The mains cable enters an outdoor charger through its back. The same opening lets the fitter reach the connectors inside, and this part closes it.

- Datum: the middle of the opening, 378 mm wide and 82 mm high, in the cabinet's flat back.
- Twelve M3 threads surround it, in rows 47 mm above and below, at 39, 117 and 195 mm to either side.
- A foam gasket lies between, held at 1 mm by a 6 mm spacer round each screw.
- Cable gland: M40 x 1.5, with a locknut. Its axis is 50 mm to the left, seen from the front, and 5 mm up. The 26 mm cable is tied up beyond it, so little weight hangs here.
- A flange of the cabinet's hanger runs 55.5 mm below the datum; the supporting column stands 25 mm behind the back, and a notch in it, 56 mm wide, lets the gland and the cable in.
- Yearly number: 2,000. Rain, -25 to 50 °C, IP54.

I close the opening with a flat plate and put the gland in it. With the plate off, the whole opening is free for wiring; a gland in the fixed back would leave a thick cable in the way.

The plate is 402 x 106 mm, 12 mm larger than the opening on every side. The screws then stand in the middle of the sealing band, 6 mm from either edge. Its lower edge is 53 mm below the middle and clears the hanger's flange by 2.5 mm.

It is 1.5 mm DC01, laser-cut and powder-coated. The load is small, and a screw every 78 mm along the long sides presses the sheet on the foam. It needs no bends, which would take room from the 25 mm gap.

The gland's hole is 40.3 mm, a free fit for the M40 thread, which its locknut tightens. The twelve screw holes are 3.4 mm.

The plate holds a brass gland beside mains wires, so it needs a sure earth. The powder coat and the foam part it from the earthed back, and a smooth screw head need not cut through the coat. The four corner screws therefore each get an M3 serrated contact washer under the head, which bites through to the steel; the screw leads on into its thread in the back. The bite bares steel to the rain, so a dab of paint goes round each washer once its screw is tight. The gland sits on the same coat, so its locknut is one with cutting teeth, turned toward the plate.

The part in OpenSCAD (millimetres):

```openscad
// Gland plate. The origin lies 590 mm below the middle of the opening, on the plate's inner face;
// x points right as seen from the front, y away from the cabinet, z up.

$fn = 96;

T = 1.5;  // thickness of the sheet
CLEAR = 3.4;  // M3 clearance hole, ISO 273
INLET_X = -50;
INLET_Z = 595;
INLET_M = 40;
GLAND_PLAY = 0.3;
PLATE_Z = 590;
PLATE = [402, 106];
PLATE_PITCH = [78, 94];
PLATE_COLUMNS = 6;
OUTLET_R = 6;

function about(size, middle = 0) = [middle - size / 2, middle + size / 2];

PLATE_SCREWS = [
    for (z = about(PLATE_PITCH[1], PLATE_Z), k = [0 : PLATE_COLUMNS - 1])
        [(k - (PLATE_COLUMNS - 1) / 2) * PLATE_PITCH[0], z]
];

module rounded_rectangle(size, r) {
    offset(r = r)
        square([size[0] - 2 * r, size[1] - 2 * r], center = true);
}

module plate() {
    translate([0, T, 0])
        rotate([90, 0, 0])
            linear_extrude(height = T)
                difference() {
                    translate([0, PLATE_Z])
                        rounded_rectangle(PLATE, OUTLET_R);
                    translate([INLET_X, INLET_Z])
                        circle(d = INLET_M + GLAND_PLAY);  // gland hole M40
                    for (p = PLATE_SCREWS)
                        translate(p)
                            circle(d = CLEAR);  // the four corner screws have contact washers, which earth the plate
                }
}

plate();
```
